- Two of these, one above and one below, join a switch blade to a fixed tongue and let go of it when the blade swings sideways. Each carries 200 A, and 5 kA for 3 s in a fault.
- Datum: the axis on which the blade turns. Blade and tongue are both 4 mm thick, 40 mm wide and level with each other. The blade ends at 126 mm; the tongue begins at 170 mm.
- On the blade: two M6 bolts at 115 mm, 10 mm either side of the middle. Other parts occupy the blade up to 106.5 mm.
- A flat pressure plate lies on the leaf's outer side from 134 to 188 mm. An M6 guide bolt passes through at 142 mm and an M8 spring bolt at 160 mm. The spring presses with about 146 N.
- The tongue's edge is bevelled, and pushes the leaves apart as they slide on.
- 10,000 operations outdoors, with ice.
- Make 9,000 a year.

At 9,000 a year a press tool pays. The leaf is blanked from 2 mm copper ETP strip, then stepped, beaded, trimmed and pierced in one tool, and tinned. Its holes are symmetrical, so the same leaf, turned over, serves below the blade.

It is 40 mm wide: 80 mm² for 200 A, or 2.5 A/mm². Beyond the blade, the smallest section is 62 mm², at the spring bolt's 9 mm hole, where 5 kA for 3 s heats it from 75 to about 220 °C.

The root lies flat on the blade from 107 mm. At the blade's end the leaf steps 2 mm outward, so that it stands clear of the tongue. A bead, 2 mm deep, comes back to the tongue at 178 mm, 8 mm past its end. So the leaf touches at one known place, along a line 16 mm long. The bead's 13 mm radius lets it ride up the tongue's bevel without digging in.

From the step to the tip at 188 mm the outer side is flat, apart from the bead's hollow, and seats the pressure plate.

CAD program (FreeCAD, mm):

```python
"""Contact leaf. The upper leaf, from its root at the origin; the lower one is the same, turned over."""

import math

import FreeCAD as App
import Part
from FreeCAD import Vector


def tan(degrees):
    return math.tan(math.radians(degrees))


CLEAR = {5: 5.5, 6: 6.6, 8: 9, 10: 11, 12: 14}
BLADE_W = 40
LEAF_T, LEAF_BEND, LEAF_ROOT, LEAF_TIP = 2, 2, 107, 188
LEAF_STEP_R, LEAF_STEP, LEAF_STEP_ANGLE = 126, 2, 30
BOSS_R, BOSS_L, BOSS_CROWN, BOSS_ROOT = 178, 16, 13, 2  # the shallow, round bead that bears on the tongue along a line
LEAF_BOLT_R = 115
LEAF_BOLTS = 20
GUIDE_BOLT_R = 142
SPRING_BOLT_R = 160


def bent_section(points, thickness, radius):
    """The section of a bent strip along its middle line, with this inside radius at each bend."""
    line = [Vector(0, *point) for point in points]
    ways = [(b - a).normalize() for a, b in zip(line, line[1:])]
    normals = [Vector(1, 0, 0).cross(way) for way in ways]
    edges, starts, ends = [], [], []
    for side in (1, -1):
        start = line[0] + normals[0] * (side * thickness / 2)
        end = line[-1] + normals[-1] * (side * thickness / 2)
        starts.append(start)
        ends.append(end)
        for point, a, b in zip(line[1:-1], normals, normals[1:]):
            turn = 1 if a.cross(b).x > 0 else -1
            centre = point + (a + b) * (turn * (radius + thickness / 2) / (1 + a.dot(b)))
            r = radius if side == turn else radius + thickness
            arc = [centre - n * (turn * r) for n in (a, (a + b).normalize(), b)]
            edges += [Part.LineSegment(start, arc[0]).toShape(), Part.Arc(*arc).toShape()]
            start = arc[2]
        edges.append(Part.LineSegment(start, end).toShape())
    edges += [Part.LineSegment(*starts).toShape(), Part.LineSegment(*ends).toShape()]
    return Part.Face(Part.Wire(Part.sortEdges(edges)[0]))


def bead(radius, top):
    """The part below this height of a round-ended bar across the leaf."""
    x, y = Vector(1, 0, 0), BOSS_R - LEAF_ROOT
    left, right = (Vector(side * BOSS_L / 2, y, BOSS_CROWN) for side in (-1, 1))
    bar = Part.makeCylinder(radius, BOSS_L, left, x).multiFuse([
        Part.makeSphere(radius, left, x, -90, 0, 360),
        Part.makeSphere(radius, right, x, 0, 90, 360),
    ])
    length, width = BOSS_L + 4 * BOSS_CROWN, 4 * BOSS_CROWN
    below = Part.makeBox(length, width, BOSS_CROWN + top, Vector(-length / 2, y - width / 2, -BOSS_CROWN))
    return bar.common(below)


def formed_leaf():
    """The joggled and beaded strip."""
    middle, step = LEAF_T / 2, LEAF_STEP_R - LEAF_ROOT
    line = [(0, middle), (step, middle), (step + LEAF_STEP / tan(LEAF_STEP_ANGLE), middle + LEAF_STEP), (LEAF_TIP - LEAF_ROOT, middle + LEAF_STEP)]
    section = bent_section(line, LEAF_T, LEAF_BEND)
    leaf = section.translated(Vector(-BLADE_W / 2, 0, 0)).extrude(Vector(BLADE_W, 0, 0))
    for inset in (0, LEAF_T):
        top = LEAF_STEP + inset
        tool = bead(BOSS_CROWN - inset, top)
        leaf = (leaf.cut(tool) if inset else leaf.fuse(tool)).removeSplitter()
        # the rim of the bead is the inner wire of the flat face around it
        face = [f for f in leaf.Faces if len(f.Wires) > 1 and abs(f.CenterOfMass.z - top) < 1e-4][0]
        rim = [e for w in face.Wires if not w.isSame(face.OuterWire) for e in w.Edges]
        leaf = leaf.makeFillet(BOSS_ROOT + inset, rim)
    return leaf


def hole(diameter, x, y):
    return Part.makeCylinder(diameter / 2, LEAF_STEP + LEAF_T + 2, Vector(x, y, -1))


holes = [hole(CLEAR[8], 0, SPRING_BOLT_R - LEAF_ROOT), hole(CLEAR[6], 0, GUIDE_BOLT_R - LEAF_ROOT)]
holes += [hole(CLEAR[6], side * LEAF_BOLTS / 2, LEAF_BOLT_R - LEAF_ROOT) for side in (-1, 1)]

result = formed_leaf().cut(holes)
Part.show(result)
```
